Inside a vibrating model servo, a position sensor stands 2.2 mm above a circuit board, and something must keep the board's parts from touching the sensor's back while leaving them at least 1 mm of height. The back is 9 x 8 mm with its corners cut off by 2.1 at 45 degrees, and three solder pins come out of it in a row along the 9 mm direction, centred, 2.65 from its middle and 0.25 thick. The piece is put on by hand before the board is fitted, 30,000 times a year.

Foam suits the job because it insulates and gives way if a tall part touches it, so vibration does no harm. With adhesive on one face it stays on the sensor while the board is brought up. A steel-rule die cuts it from sheet.

It is 1 mm thick, which leaves 1.2 of the 2.2 gap for the board's parts. The outline is 7 x 5 mm. Placed 0.5 off the middle, away from the pins, it stops about 0.5 short of them and 1 mm inside the opposite edge. The 1.5 radius on the corners keeps them within the sensor's cut-off corners, where a square corner would just overhang.

The part in FreeCAD (millimetres):

```python
"""Insulating pad. Between the potentiometer's back and the board"""

import FreeCAD as App
import Part
from FreeCAD import Vector

PAD_L = 7
PAD_W = 5
PAD_T = 1
PAD_R = 1.5

pad = Part.makeBox(PAD_L, PAD_W, PAD_T, Vector(-PAD_L / 2, -PAD_W / 2, 0))
corners = [
    e for e in pad.Edges
    if e.BoundBox.ZLength > PAD_T / 2
]
pad = pad.makeFillet(PAD_R, corners)

result = pad
Part.show(result)
```
